Joins a drone's leg to its skid. Datum: where their axes cross, at right angles.

- Leg: a 20 mm laminate tube that ends 11 mm above the datum and leans outward by 14.5°. A 2.1 mm hole in its outer side, 26 mm above the datum, takes a 2 × 6 mm pin.
- Skid: a 14 mm laminate tube, 388 mm long, that runs through unbroken with its middle at the datum. A 2.1 mm hole in its underside, in line with the leg's axis, takes a like pin.
- Rubber caps of 24 mm diameter on the skid's ends stand on the ground. This part must not touch a flat floor.
- Loads: 232 N along the leg in a hard landing; or 78 N up on one end of the skid, 194 mm from the datum, when it touches first.
- Neither tube may turn or slip in it.
- Wet grass, grit, frost; 200 a year.

A touchdown on the skid's end decides the shape: 78 N × 194 mm is 15 N m of fore-and-aft bending where the leg enters. The leg's collar is 26 mm outside and holds 33 mm of tube. If its nylon ring took that moment alone, it would see about 14 MPa; the tube inside shares it. A 3 mm web on each side ties the collar to the barrel.

The barrel round the skid is 64 mm long and 22 mm thick. With no weight on the skid, 24 mm caps would keep it 1 mm off the floor.

That isn't enough for a phenolic skid of 11 mm bore. The caps bear 145 mm out from the barrel, and at 10 GPa the tube would sag 1.7 mm under the standing drone (7.8 kg, 19 N a cap) and 10 mm in a hard landing (116 N a cap), so the barrel would touch the floor. The skid's designer is therefore asked for a carbon fibre laminate tube of the same size and at least 70 GPa, and the caps' designer for a diameter of 32 mm, which puts the barrel 5 mm up and the drone 4 mm higher.

In a hard landing that skid sags 2.6 mm at most, reckoned over the 177 mm from the datum as if the barrel lent it no stiffness. The 116 N press on about 17 × 10 mm of each cap, which squeezes its 9 mm of rubber by some 1.5 mm at 4 MPa. That leaves 0.9 mm under the barrel; 30 mm caps would leave nothing. This part fits both changes as it is.

Both bores have 0.1 mm all round for adhesive. A 2.1 mm hole into each takes a pin, so neither tube can turn. The leg's hole is in the side, where fore-and-aft bending stress is nil. Nylon powder printing makes the crossing bores and the web in one piece, without a mould.

The model, in build123d:

```python
"""Skid tee."""

from build123d import *

BOND = 0.1  # adhesive gap, all round
LEAD = 0.5  # lead-in chamfer
KEY_HOLE = 2.1
LEG_D = 20
TEE_KEY_Z = 26
SKID_D = 14
TEE_D = 22
TEE_HALF = 32
TEE_H = 44
CUT = Mode.SUBTRACT
X, Y, Z = Vector(1, 0, 0), Vector(0, 1, 0), Vector(0, 0, 1)
SKETCH_PLANES = {"X": (Plane.YZ, 1), "Y": (Plane.XZ, -1), "Z": (Plane.XY, 1)}


def both(half):
    return (-half, half)


def outline(points):
    """A closed outline through (a, b) or (a, b, corner radius)."""
    with BuildSketch() as sketch:
        with BuildLine():
            Polyline([p[:2] for p in points], close=True)
        make_face()
        for p in points:
            if len(p) > 2 and p[2]:
                fillet(sketch.vertices().sort_by_distance((p[0], p[1], 0))[0], p[2])
    return sketch.sketch


def laid(axis, sketch, at):
    """The sketch across an axis: its coordinates are (y, z) across X, (x, z) across Y and (x, y) across Z."""
    plane, sense = SKETCH_PLANES[axis]
    return plane.offset(sense * at) * sketch


def prism(axis, shape, span, mode=Mode.ADD):
    """Extrudes a sketch or an outline's points along an axis, over a span."""
    sketch = outline(shape) if isinstance(shape, list) else shape
    extrude(laid(axis, sketch, min(span)), amount=abs(span[1] - span[0]), dir={"X": X, "Y": Y, "Z": Z}[axis], mode=mode)


def rod(axis, d, span, at=(0, 0), mode=Mode.ADD):
    with BuildSketch() as sketch:
        with Locations(*(at if isinstance(at, list) else [at])):
            Circle(d / 2)
    prism(axis, sketch.sketch, span, mode)


def hole(axis, d, span, at=(0, 0)):
    rod(axis, d, span, at, CUT)


def turned(profile, axis="Z", at=(0, 0), mode=Mode.ADD):
    """Revolves (radius, place along the axis) about an axis."""
    origin, radial, along = {"X": ((0, *at), Y, X), "Y": ((at[0], 0, at[1]), Z, Y), "Z": ((*at, 0), X, Z)}[axis]
    revolve(Plane(origin, x_dir=radial, z_dir=radial.cross(along)) * outline(profile), Axis(origin, along), mode=mode)


def lead_in(axis, d, mouth, inward, at=(0, 0), size=LEAD):
    turned([(0, mouth), (d / 2 + size, mouth), (d / 2, mouth + inward * size), (0, mouth + inward * size)], axis, at, CUT)


with BuildPart() as tee:
    turned([(0, -TEE_HALF), (TEE_D / 2 - 1.5, -TEE_HALF), (TEE_D / 2, 2 - TEE_HALF), (TEE_D / 2, TEE_HALF - 2), (TEE_D / 2 - 1.5, TEE_HALF), (0, TEE_HALF)], "Y")
    turned([(0, 0), (TEE_D / 2 - 2, 0), (LEG_D / 2 + 3, 13), (LEG_D / 2 + 3, TEE_H - 1), (LEG_D / 2 + 2, TEE_H), (0, TEE_H)])
    prism("X", [(6 - TEE_HALF, 5), (TEE_HALF - 6, 5), (LEG_D / 2, TEE_H - 8), (-LEG_D / 2, TEE_H - 8)], both(1.5))
    hole("Y", SKID_D + 2 * BOND, both(TEE_HALF))
    hole("Z", LEG_D + 2 * BOND, (TEE_D / 2, TEE_H))
    lead_in("Z", LEG_D + 2 * BOND, TEE_H, -1)
    hole("X", KEY_HOLE, (0, TEE_D), (0, TEE_KEY_Z))
    hole("Z", KEY_HOLE, (-TEE_D, 0))

result = tee.part
```
